The head of a crab-like walking robot holds its lithium cell, 31.5 x 18 x 4.5 mm and 4.7 g, lying flat with its length across the robot. Children slide the cell out sideways by hand to charge it, and it must not rattle or fall out in between; a 3 mm foam pad is available to press on it. The holder is glued on a flat deck 8 mm wide and 24 mm deep. On its roof, from 3.2 to 15.5 mm behind the deck's front edge, a flat seat 20 mm wide is glued for the switch. The front is the robot's face, with two glued 8 mm discs as eyes, seen from above and ahead. We need 400 of them a year.

A cell that leaves sideways wants a tube open at both sides, so I wrap one strip of 1 mm PVC round it. The strip is 20 mm wide and the cell 31.5, which leaves 5.75 mm at each end for fingers.

Inside it is 6.5 mm high. The cell takes 4.5, and the 3 mm foam under the roof is squeezed to 2, which holds the cell by friction.

The front slopes at 50 degrees, so that the eyes look up at the person watching. Between its bends the slope is flat for nearly 6 mm, enough to glue the 8 mm discs on, and their edges stand out over the bends. It overhangs the deck, and this lets the cell lie close behind it.

The strip is die-cut and wrapped hot round a mandrel, which is drawn out sideways. Its ends meet in the roof with a 0.4 mm gap, 11 mm behind the deck's front edge. The glued seat covers that seam and closes the ring.

CAD program (CadQuery, mm):

```python
"""Sleeve. Wraps the cell; its sloping front is the face, and its seam lies under the switch's seat.

The face looks toward -y. The deck's top is z = 0, and its front edge lies at y = 1.
"""

import math
import cadquery as cq

SHEET = 1
BEND_R = 1
HEAD_W = 20
SLEEVE_NOSE, SLEEVE_BACK, SLEEVE_H, FACE_SLOPE, SEAM_Y, SEAM_GAP = -3, 21.5, 8.5, 50, 12, 0.4
HALF = SHEET / 2
BROW = SLEEVE_NOSE + (SLEEVE_H - SHEET) / math.tan(math.radians(FACE_SLOPE))
SLEEVE = [(BROW, SLEEVE_H - HALF), (SLEEVE_NOSE, HALF),
          (SLEEVE_BACK - HALF, HALF), (SLEEVE_BACK - HALF, SLEEVE_H - HALF)]

sleeve = (
    cq.Workplane("YZ")
    .polyline(SLEEVE).close()
    .offset2D(HALF, "intersection")
    .extrude(HEAD_W / 2, both=True)
    .edges("|X").fillet(BEND_R + SHEET)
    .faces("|X").shell(-SHEET)
)
seam = cq.Workplane("XY", origin=(0, SEAM_Y, SLEEVE_H - HALF)).box(2 * HEAD_W, SEAM_GAP, 2 * SHEET)

result = sleeve.cut(seam)
```
